At the tail of a small quadcopter a video antenna must be held clear of the battery and the propellers. Datum: the craft's middle at floor level, x forward, z up.

- Two round posts, 4 mm across, stand at x = -42.2, y = ±8.1, from z = 10 to 32. They are the only support, and the part goes on by hand before the upper plate closes them.
- Antenna: a stem with a 3.4 mm rubber sleeve, and a cap 17.6 mm across that begins 8.4 mm up the stem. It should point back and about 40 degrees up. Its thin lead and small plug must pass through the holder.
- Some pilots fit receivers with two whip aerials; offer a place for these, spread apart.
- Propeller discs of 38.1 mm radius turn about x = -41, y = ±52.5.
- Crashes and weather; 300 a year.

Sloping bores at several angles suit powder printing, and PA12 is tough enough to spring. Two sleeves, 10 mm tall, fit the posts. Their bore is 3.7 mm on a 4 mm post, and a 1 mm slit down the front lets each open as it is pushed on. A small cone at the bottom starts the post. Printed bores scatter by about 0.2 mm either way, so at 3.94 mm many sleeves would slide loosely, and nothing else keeps the holder down. At 3.7 mm they all grip, by 0.1 to 0.5 mm.

A bridge joins the sleeves and carries a tapered socket that points back and 42 degrees up. Its 3.1 mm bore squeezes the rubber sleeve by 0.3 mm, so the antenna goes in by hand and stays. The bore runs right through for the lead and its plug, with a flared mouth. The socket is as long as the free stem, 8.4 mm.

Beside it two tubes with 3 mm bores, 7 mm deep, splay 20 degrees outward for whip aerials. They stay outside the propeller discs. Both are closed at the front, so a whip's lead cannot come through there from the receiver, and a post bars a straight hole. Each tube therefore has a slot 1.5 mm wide along its top, over the bore's whole 7 mm, into which the lead, about 1.1 mm thick, is laid from above. It could leave the same way, so a drop of hot glue must then fill the bore round it; set, the glue is wider than the slot and holds the whip.

The model, in FreeCAD:

```python
"""Tail holder. Two sleeves on the rear standoffs, a socket for the video antenna and two tubes for whip aerials; in the craft's own axes."""

from math import cos, radians, sin, tan
import FreeCAD as App
import Part
from FreeCAD import Vector

FOOT_H = 4
ARM_T = 4
MAIN_T = 2
STANDOFF_D = 4
ARM_TOP = FOOT_H + ARM_T
DECK = ARM_TOP + MAIN_T
TAIL_POST = (-42.2, 8.1)
ANTENNA_FOOT, ANTENNA_RISE = Vector(-47.5, 0, 18.3), 42
STEM_D = 3.4
STEM_L = 8.4
SLEEVE_D, SLEEVE_H, SLEEVE_BORE, SLEEVE_SLIT = 6.8, 10, STANDOFF_D - 0.3, 1  # grips even if printed 0.2 wide; slit, so that it springs onto its standoff by hand
STEM_BORE, STEM_LEAD_IN = STEM_D - 0.3, 0.5  # squeezes the stem's rubber sleeve, and passes the U.FL plug
WHIP_TUBE_END, WHIP_TUBE_D, WHIP_TUBE_BORE, WHIP_TUBE_L, WHIP_SPLAY = (-53, 10.5, 21.5), 6, 3, 10, 20
WHIP_SLOT = 1.5  # along each tube's top, where the whip's lead is laid in


def profile(corners):
    """The face within straight lines whose corners (x, y, radius) are rounded."""
    edges, ends = [], []
    for before, (x, y, r), after in zip(corners[-1:] + corners[:-1], corners, corners[1:] + corners[:1]):
        corner = Vector(x, y, 0)
        back = (Vector(before[0], before[1], 0) - corner).normalize()
        on = (Vector(after[0], after[1], 0) - corner).normalize()
        half = back.getAngle(on) / 2
        middle = corner + (back + on).normalize() * (r / sin(half) - r)
        ends.append((corner + back * (r / tan(half)), middle, corner + on * (r / tan(half))))
    for (x, y, r), a, b in zip(corners, ends, ends[1:] + ends[:1]):
        if r:
            edges.append(Part.Arc(*a).toShape())
        edges.append(Part.LineSegment(a[2], b[0]).toShape())
    return Part.Face(Part.Wire(edges))


ANTENNA_WAY = Vector(-cos(radians(ANTENNA_RISE)), 0, sin(radians(ANTENNA_RISE)))

x, y = TAIL_POST
posts = [Vector(x, y, DECK), Vector(x, -y, DECK)]

across = Vector(0, -1, 0)
tilt = App.Rotation(across, ANTENNA_WAY.cross(across), ANTENNA_WAY, "ZXY")
tubes = [
    App.Placement(
        Vector(WHIP_TUBE_END[0], side * WHIP_TUBE_END[1], WHIP_TUBE_END[2]),
        App.Rotation(Vector(0, 0, 1), -side * WHIP_SPLAY) * tilt,
    )
    for side in (1, -1)
]  # y toward the tube's top

solids = [Part.makeCylinder(SLEEVE_D / 2, SLEEVE_H, post) for post in posts]

web = profile([(x - 1.6, DECK, 0), (x - 1.6, DECK + 4.5, 0.5), (x - 7.5, DECK + 9, 0.5), (x - 9.5, DECK + 6, 1), (x - 4.3, DECK, 0)])
web.rotate(Vector(0, 0, 0), Vector(1, 0, 0), 90)
web.translate(Vector(0, 0.5 - y, 0))
solids.append(web.extrude(Vector(0, 2 * (y - 0.5), 0)))

solids.append(Part.makeCone(4.2, 3.2, STEM_L, ANTENNA_FOOT, ANTENNA_WAY))

cuts = []
for tube in tubes:
    body = Part.makeCylinder(WHIP_TUBE_D / 2, WHIP_TUBE_L, Vector(0, 0, -WHIP_TUBE_L))
    bore = Part.makeCylinder(WHIP_TUBE_BORE / 2, WHIP_TUBE_L - 3, Vector(0, 0, 3 - WHIP_TUBE_L))
    slot = Part.makeBox(WHIP_SLOT, WHIP_TUBE_D / 2 + 0.2, WHIP_TUBE_L - 3, Vector(-WHIP_SLOT / 2, 0, 3 - WHIP_TUBE_L))
    solids.append(body.transformed(tube.toMatrix()))
    cuts += [bore.transformed(tube.toMatrix()), slot.transformed(tube.toMatrix())]

cuts.append(Part.makeCylinder(STEM_BORE / 2, 2 * STEM_L + 1, ANTENNA_FOOT - ANTENNA_WAY * (STEM_L + 0.5), ANTENNA_WAY))
cuts.append(Part.makeCone(STEM_BORE / 2 - 0.1, STEM_BORE / 2 + STEM_LEAD_IN, STEM_LEAD_IN + 0.1, ANTENNA_FOOT + ANTENNA_WAY * (STEM_L - STEM_LEAD_IN - 0.1), ANTENNA_WAY))

for post in posts:
    cuts.append(Part.makeCylinder(SLEEVE_BORE / 2, SLEEVE_H, post))
    cuts.append(Part.makeCone(SLEEVE_BORE / 2 + 0.4, SLEEVE_BORE / 2 - 0.1, 0.5, post))
    cuts.append(Part.makeBox(SLEEVE_D, SLEEVE_SLIT, SLEEVE_H, post - Vector(0, SLEEVE_SLIT / 2, 0)))

holder = solids[0].multiFuse(solids[1:]).removeSplitter()
for tool in cuts:
    holder = holder.cut(tool)

result = holder.removeSplitter()
Part.show(result)
```
